A helicopter's swashplate tilts on a bronze ball of 111.88 mm diameter. Two of these parts, one above the ball's centre plane and one below, form the socket between the ball and the swashplate's aluminium ring.

From the centre plane, each has a bore of 124 mm, 14 mm deep, to sit in. The bore ends at a stop with a 116 mm opening. The ball tilts 9 degrees every way, once a turn in some flight states, and nobody will grease it. The control rods carry about 5 kN between them and lean by up to 5 degrees, so the side load stays under 0.5 kN.

The socket must move freely from -20 to 40 °C, in damp sea air, with little play. We need 12 a year.

Without grease, and at this light load, a plastic socket on bronze is the simple answer. Acetal takes up little water and machines well, so I turn the ring from tube.

It is 123.94 mm outside and 14 mm high, and its inside is half of a 112 mm socket. That leaves 0.06 mm all round the ball. The wall is 6 mm at the centre plane and nearly 8 mm at the stop.

Cold is the trouble. From 20 to -20 °C acetal shrinks on the bronze by about 112 x 92e-6 x 40 = 0.4 mm, against 0.12 mm of play across the ball. A closed ring would grip and jam the controls. I cut a 5 mm slit right through one side, so that the ring can spring open instead. The bore round it keeps it in place.

The part in OpenSCAD (millimetres):

```openscad
// Swash seat. Half of the ball's socket.

$fn = 360;

PLAY = 0.06;
SWASH_BALL = 112;
SWASH_SEAT = 124;
SEAT_HALF = 14;
SEAT_SLIT = 5;  // each acetal seat is an open ring, so that it cannot shrink on to its ball in the cold
eps = 0.01;

module swash_seat_blank() {
    rotate_extrude()
        difference() {
            square([(SWASH_SEAT - PLAY) / 2, SEAT_HALF]);
            circle(d = SWASH_BALL);
        }
}

difference() {
    swash_seat_blank();
    translate([-SEAT_SLIT / 2, 0, -eps])
        cube([SEAT_SLIT, SWASH_SEAT, SEAT_HALF + 2 * eps]);
}
```
